This cover closes the gear chamber of a model-car servo and hangs the whole servo in the car. Heights are from the servo's underside, x from the case centre, axes on the centre line.

- Meets the 40.2 × 20.4 mm case at z 24, over locating lips 37.6 × 17.8 and 0.9 high.
- Rests on the car's tray at z 28.3: four 4.4 mm holes, 49.7 × 10 apart.
- Output at x 10: gear 17.6 across up to z 31.5; bearing 10 × 3 from z 35.9; 5.9 mm spline emerging above z 40.
- The output gear's lug, 2.4 wide, reaches 7.2 mm out at z 31.5–34.5. It must stop 95° either side of +x, at 0.88 N m.
- Pins of 1.5 mm end at z 37.5 (x −1.4) and 37.8 (x −10.4). Their gears, up to 15.4 and 15.2 across, top out at z 35.3 and 35.5.
- Thread-forming 1.8 mm screws rise to z 29.8 at (±17.8, ±7.9).
- Horn pull: 88 N at z 43.7.
- A label of 10.4 × 16.4 mm is stuck on top, centred at x −11.5.

Tabs, bearing, pins and stops must keep their places relative to each other, so they are one injection moulding in PBT-GF30. It parts at the tabs' undersides, with 0.55° of draft both ways. The bearing seat and both pin sockets face down, so one half of the tool can form them all.

The tabs are 2.5 mm thick. A pull of 88 N across the case acts 15.4 mm above the tray and twists each tab with 88 × 15.4/2 = 680 N mm, or about 20 MPa in shear. A blunt gusset and a small blend stiffen each root.

The bearing seat is 10.02 mm and the sockets 1.51 mm, both slip fits, so the cover goes on without force. Walls are about 1.2 mm, scalloped to 18.4 mm round the output gear. Two posts reach in to a radius of 5.4 mm to catch the lug. They take 0.88/0.0063 = 140 N, so each runs into the side wall and has a buttress behind it.

The part in CadQuery (millimetres):

```python
"""Gear cover."""

import math
import cadquery as cq

END_PLAY = 0.3
SLIP = 0.01  # the cover slips over pins and bearing, and clamps nothing
LENGTH, WIDTH, HEIGHT = 40.2, 20.4, 39.8
CORNER_R = 1
WALL = 1.2
DRAFT = 0.55
SLOPE = math.tan(math.radians(DRAFT))
HIGH_SEAM = 24
EDGE_R, FINE_R, SEAM_CHAMFER = 0.3, 0.2, 0.15
INSIDE_R, LEAD_IN = 0.4, 0.3  # in the mouldings' hollows and at the mouths of their seats
SCREW_X, SCREW_Y = 17.8, 7.9
SCREW_HOLE_D, SCREW_PILOT_D = 2, 1.6
PILOT_DEPTH_NOSE, PILOT_DEPTH_TAIL = 9.8, 11.3  # cored up to the shoulders
SCREW_BOSS_R, BLOCK_R = 2.1, 2
SCREWS = [(sx * SCREW_X, sy * SCREW_Y) for sx in (-1, 1) for sy in (-1, 1)]
STAGE_1 = (0.3, 10, 50, (20, 0.4, 0.92, 0.03, 0.015))  # module, pinion's teeth, wheel's teeth, tooth form; here it only sets the 9 between the two pins
STAGE_4 = (0.6, 10, 28, (25, 0.3, 0.9, 0.06, -0.03))  # likewise; sets the 11.4 from the middle pin to the output


def centres(stage):
    return stage[0] * (stage[1] + stage[2]) / 2


OUTPUT_X = 10
MIDDLE_X = OUTPUT_X - centres(STAGE_4)
MOTOR_X = MIDDLE_X - centres(STAGE_1)
STOP_ANGLE = 95
PIN_D = 1.5
GEAR_1_Z = 23.3
GEAR_1_H = 3.9
GEAR_2_Z = 24.9
GEAR_2_H = 10.6
GEAR_3_Z = GEAR_1_Z + GEAR_1_H
GEAR_3_PINION, GEAR_3_FACE = 4.6, 3.5
OUTPUT_Z = 27
OUTPUT_FACE = 4.5
LUG_W = 2.4
BEARING_D = 10
BEARING_W = 3
BEARING_Z = 35.9
OUTER_RING_BORE = 8.8
BEARING_RELIEF = 0.1
TAB_SPAN, TAB_W, TAB_T, TAB_Z, TAB_R = 56.2, 18, 2.5, 28.3, 0.6
MOUNT_PITCH_X, MOUNT_PITCH_Y, MOUNT_D = 49.7, 10, 4.4  # standard servo mounting holes
GUSSET_L, GUSSET_H, GUSSET_W, GUSSET_TOE = 3.7, 1.25, 1.1, 0.5
SHOULDER_Z, NOSE_Z, NOSE_KINK_X, TAIL_Z, TAIL_KINK_X = 37.8, 34.8, -2, 35.5, 17.2
ROOF_W, ROOF_Z = 18, 38.4
ROOF_START_X, ROOF_END_X = 0.5, 19
HOOD_Z, HOOD_FOOT_X, HOOD_BROW_X, HOOD_END_X = 38.3, -19.3, -17.2, -1.3
PANEL_RIM, PANEL_DEPTH = 0.4, 0.25
PAD_L, PAD_W, PAD_X, PAD_Z = 11, 17.1, -11.5, 39.15
BUTTON_D, BUTTON_Z, CHANNEL_D = 4.8, 39.2, 6.8
TURRET_D, TURRET_TOP_D, TURRET_HOLE_D = 12.9, 11.2, 6.4
GATE_X, GATE_W, GATE_H, GATE_PROUD = 0.4, 0.9, 2.9, 0.2
CEILING_Z = SHOULDER_Z - WALL
SOCKET_BOSS_D, SOCKET_TOP = 4, 38.1
SCALLOP_D, SCALLOP_Z = 18.4, OUTPUT_Z + OUTPUT_FACE + 0.4  # room for the output gear's tips
STOP_T, STOP_INNER_R, STOP_Z, BUTTRESS_L = 1.4, 5.4, SCALLOP_Z + 0.2, 3.2


def level(z):
    return cq.Workplane("XY", origin=(0, 0, z))


def cone(x, y, z, r0, r1, height):
    """An upright cone that stands on (x, y, z)."""
    return cq.Workplane(obj=cq.Solid.makeCone(r0, r1, height, cq.Vector(x, y, z)))


def slab(origin, length, width, radius, height, taper):
    """A drafted block with rounded corners."""
    outline = cq.Sketch().rect(length, width).vertices().fillet(radius)
    return cq.Workplane("XY", origin=origin).placeSketch(outline).extrude(height, taper=taper)


def wedge(x1, *sections):
    """A block that ends at x1, through sections given as height, start and width."""
    wires = [level(z).moveTo((x0 + x1) / 2, 0).rect(x1 - x0, width).val() for z, x0, width in sections]
    return cq.Workplane(obj=cq.Solid.makeLoft(wires, True))


def seat(x, d, mouth, floor, lead_in=LEAD_IN):
    """The room for a pin or a bearing: a plain blind hole with a lead-in."""
    hole = level(mouth).moveTo(x, 0).circle(d / 2).extrude(floor - mouth)
    return hole.union(cone(x, 0, mouth, d / 2 + lead_in, d / 2, lead_in))


def bay(length, width, reach, z0, z1):
    """A room that opens at z0 and narrows toward z1, with a block left round each screw."""
    room = level(z0).rect(length, width).extrude(z1 - z0, taper=DRAFT)
    for sx in (-1, 1):
        for sy in (-1, 1):
            corner = (sx * (SCREW_X + reach), sy * (SCREW_Y + reach), z0)
            room = room.cut(slab(corner, 4 * reach, 4 * reach, BLOCK_R, z1 - z0, -DRAFT))
    return room


def shoulder_line(inset):
    """Side view of the cover's shoulders, which fall toward both ends."""
    end, low = LENGTH / 2 + 1, HIGH_SEAM - 1
    nose = NOSE_Z - (SHOULDER_Z - NOSE_Z) / (NOSE_KINK_X + LENGTH / 2)
    tail = TAIL_Z - (SHOULDER_Z - TAIL_Z) / (LENGTH / 2 - TAIL_KINK_X)
    return cq.Workplane("XZ").polyline([
        (-end, low), (end, low), (end, tail - inset), (TAIL_KINK_X, SHOULDER_Z - inset),
        (NOSE_KINK_X, SHOULDER_Z - inset), (-end, nose - inset),
    ]).close()


def cover_room():
    """The gear chamber, which follows the cover's outside at one wall."""
    room = bay(LENGTH - 2 * WALL, WIDTH - 2 * WALL, SCREW_BOSS_R, HIGH_SEAM, CEILING_Z)
    room = room.intersect(shoulder_line(WALL).extrude(WIDTH, both=True))
    scallop_h = SCALLOP_Z - HIGH_SEAM
    room = room.union(cone(OUTPUT_X, 0, HIGH_SEAM, SCALLOP_D / 2, SCALLOP_D / 2 - SLOPE * scallop_h, scallop_h))
    # Under the hood, under its sloping end between the screws, and under the label pad
    low, block_x = NOSE_Z - 2, SCREW_X - SCREW_BOSS_R - 0.2
    room = room.union(
        level(low).moveTo(-block_x / 2, 0).rect(block_x, ROOF_W - 2 * WALL + 0.2).extrude(CEILING_Z - low, taper=1)
    )
    between = 2 * (SCREW_Y - SCREW_BOSS_R)
    room = room.union(wedge(
        PAD_X,
        (low + 0.6, HOOD_FOOT_X + 0.8, between - 0.4),
        (CEILING_Z, HOOD_BROW_X + 0.6, between - 0.6),
    ))
    x0, x1 = 0.2 - block_x, PAD_X + PAD_L / 2 - WALL
    under_pad = slab(((x0 + x1) / 2, 0, CEILING_Z), x1 - x0, PAD_W - 2 * WALL, 0.6, PAD_Z - WALL - CEILING_Z, 3)
    return room.union(under_pad.faces(">Z").edges().fillet(INSIDE_R))


# Walls, drafted both ways from the tabs' undersides, and the falling shoulders
cover = slab((0, 0, TAB_Z), LENGTH, WIDTH, CORNER_R, SHOULDER_Z + 1 - TAB_Z, DRAFT)
cover = cover.intersect(shoulder_line(0).extrude(WIDTH, both=True))


def is_kink(edge):
    centre = edge.Center()
    return abs(centre.y) < 0.1 and NOSE_KINK_X - 1 < centre.x < TAIL_KINK_X + 1


cover = (
    cover.edges()
    .filter(lambda e: e.BoundingBox().zmin > NOSE_Z - 0.5 and not is_kink(e))
    .fillet(EDGE_R)
    .union(slab((0, 0, TAB_Z), LENGTH, WIDTH, CORNER_R, HIGH_SEAM - TAB_Z, DRAFT))
)
cover = cover.faces("<Z").edges().chamfer(SEAM_CHAMFER)

# Roof over the output gear
roof = slab(
    ((ROOF_START_X + ROOF_END_X) / 2, 0, TAIL_Z - 0.5),
    ROOF_END_X - ROOF_START_X + 0.2, ROOF_W + 0.2, 0.6, ROOF_Z - TAIL_Z + 0.5, 1.5,
)
cover = cover.union(roof.faces(">Z").edges().fillet(FINE_R))

# Hood over the first gears, with its sloping end
hood = wedge(HOOD_END_X, (NOSE_Z - 0.3, HOOD_FOOT_X, ROOF_W + 0.2), (HOOD_Z, HOOD_BROW_X, ROOF_W))
hood = (
    hood.edges()
    .filter(lambda e: e.Center().x < HOOD_BROW_X and e.BoundingBox().zlen > 1)
    .fillet(EDGE_R + 0.1)
)
cover = cover.union(hood)

# Sunk panel, ring channel and the button over the middle pin
panel_end = HOOD_END_X - PANEL_RIM
panel_l = panel_end - PAD_X - PAD_L / 2 + 0.2
panel_floor = level(HOOD_Z - PANEL_DEPTH)
panel = (
    panel_floor.moveTo(panel_end - panel_l / 2, 0)
    .rect(panel_l, ROOF_W - 2 * PANEL_RIM)
    .extrude(PANEL_DEPTH)
    .cut(level(HOOD_Z - PANEL_DEPTH).moveTo(MIDDLE_X, 0).circle(CHANNEL_D / 2 + PANEL_RIM).extrude(PANEL_DEPTH))
)
button = cone(MIDDLE_X, 0, SHOULDER_Z, BUTTON_D / 2 + 0.05, BUTTON_D / 2, BUTTON_Z - SHOULDER_Z)
cover = (
    cover.cut(panel)
    .cut(cone(MIDDLE_X, 0, SHOULDER_Z, CHANNEL_D / 2 - 0.1, CHANNEL_D / 2 + 0.1, 1))
    .union(button.edges(">Z").fillet(EDGE_R))
)

# Label pad
pad = slab((PAD_X, 0, HOOD_Z - PANEL_DEPTH), PAD_L, PAD_W, EDGE_R, PAD_Z - HOOD_Z + PANEL_DEPTH, 3)
cover = cover.union(pad.faces(">Z").edges().fillet(FINE_R))

# Turret
turret = cone(OUTPUT_X, 0, ROOF_Z, TURRET_D / 2, TURRET_TOP_D / 2, HEIGHT - ROOF_Z)
cover = cover.union(turret.edges(">Z").fillet(EDGE_R))

# Mounting tabs with their holes, the blends at their roots, and blunt gussets
tab_top = TAB_Z + TAB_T
tabs = slab((0, 0, TAB_Z), TAB_SPAN, TAB_W, TAB_R, TAB_T, 1).faces(">Z").edges().fillet(EDGE_R)
for sx in (-1, 1):
    for sy in (-1, 1):
        tabs = tabs.cut(cone(sx * MOUNT_PITCH_X / 2, sy * MOUNT_PITCH_Y / 2, TAB_Z, MOUNT_D / 2, MOUNT_D / 2 + 0.04, TAB_T))
tabs = tabs.faces(">Z").edges(cq.selectors.RadiusNthSelector(-1)).fillet(FINE_R)
cover = cover.union(tabs)

root = LENGTH / 2 - SLOPE * TAB_T + EDGE_R
bend = EDGE_R * math.sqrt(0.5)
blends = (
    cq.Workplane("XZ")
    .moveTo(root, tab_top)
    .threePointArc((root - bend, tab_top + EDGE_R - bend), (root - EDGE_R, tab_top + EDGE_R))
    .lineTo(EDGE_R - root, tab_top + EDGE_R)
    .threePointArc((bend - root, tab_top + EDGE_R - bend), (-root, tab_top))
    .close()
    .extrude(TAB_W / 2 - EDGE_R - 0.1, both=True)
)
cover = cover.union(blends)

toe, wall, foot = LENGTH / 2 + GUSSET_L, LENGTH / 2 - 0.2, tab_top - GUSSET_TOE
side = [(toe + GUSSET_TOE, foot), (toe - GUSSET_TOE, tab_top + GUSSET_TOE), (wall, tab_top + GUSSET_H)]
gussets = (
    cq.Workplane("XZ")
    .polyline(side + [(-x, z) for x, z in reversed(side)])
    .close()
    .extrude(GUSSET_W / 2, both=True)
)
gussets = (
    gussets.edges()
    .filter(lambda e: e.Center().z > foot + 0.1 and abs(e.Center().y) > 0.1)
    .fillet(FINE_R)
)
cover = cover.union(gussets)

# Stub of the edge gate
cover = cover.union(level(TAB_Z).moveTo(GATE_X, -WIDTH / 2).rect(GATE_W, 2 * GATE_PROUD).extrude(GATE_H, taper=1))

# Gear chamber, and the bosses for the pins and the bearing
cover = cover.cut(cover_room())
for x, z, top in (
    (MIDDLE_X, GEAR_3_Z + GEAR_3_PINION + GEAR_3_FACE + END_PLAY, CEILING_Z),
    (MOTOR_X, GEAR_2_Z + GEAR_2_H + END_PLAY, PAD_Z - WALL),
):
    cover = cover.union(cone(x, 0, z, SOCKET_BOSS_D / 2 - 0.1, SOCKET_BOSS_D / 2, top - z))
    cover = cover.cut(seat(x, PIN_D + SLIP, z, SOCKET_TOP))
cover = cover.union(
    cone(OUTPUT_X, 0, BEARING_Z, BEARING_D / 2 + WALL, BEARING_D / 2 + WALL + 0.1, CEILING_Z - BEARING_Z)
)

# End stops for the output gear's lug, each with a buttress behind it
for turn in (-1, 1):
    for across, behind in ((WIDTH / 2 - WALL / 2 - STOP_INNER_R, STOP_T), (STOP_T, BUTTRESS_L)):
        stop = (
            cq.Workplane("XY", origin=(OUTPUT_X, 0, CEILING_Z))
            .transformed(rotate=(0, 0, turn * STOP_ANGLE))
            .moveTo(STOP_INNER_R + across / 2, turn * (LUG_W + behind) / 2)
            .rect(across, behind)
            .extrude(STOP_Z - CEILING_Z, taper=DRAFT)
        )
        cover = cover.union(stop)

# Bearing seat, relieved over the inner ring, and the shaft's hole
seat_top = BEARING_Z + BEARING_W
cover = cover.cut(seat(OUTPUT_X, BEARING_D + 2 * SLIP, BEARING_Z, seat_top))
shaft_hole = (
    cq.Workplane("XZ", origin=(OUTPUT_X, 0, 0))
    .polyline([
        (0, seat_top), (OUTER_RING_BORE / 2, seat_top), (OUTER_RING_BORE / 2 - 0.1, seat_top + BEARING_RELIEF),
        (TURRET_HOLE_D / 2 + 0.02, seat_top + BEARING_RELIEF), (TURRET_HOLE_D / 2, HEIGHT), (0, HEIGHT),
    ])
    .close()
    .revolve(360, (0, 0, 0), (0, 1, 0))
)
cover = cover.cut(shaft_hole)

# Pilot holes for the case screws
for x, y in SCREWS:
    depth = PILOT_DEPTH_TAIL if x > 0 else PILOT_DEPTH_NOSE
    cover = cover.cut(cone(x, y, HIGH_SEAM, SCREW_PILOT_D / 2, SCREW_PILOT_D / 2 - SLOPE * depth, depth))
    cover = cover.cut(cone(x, y, HIGH_SEAM, SCREW_HOLE_D / 2, SCREW_PILOT_D / 2 - 0.05, 2 * LEAD_IN))

result = cover
```
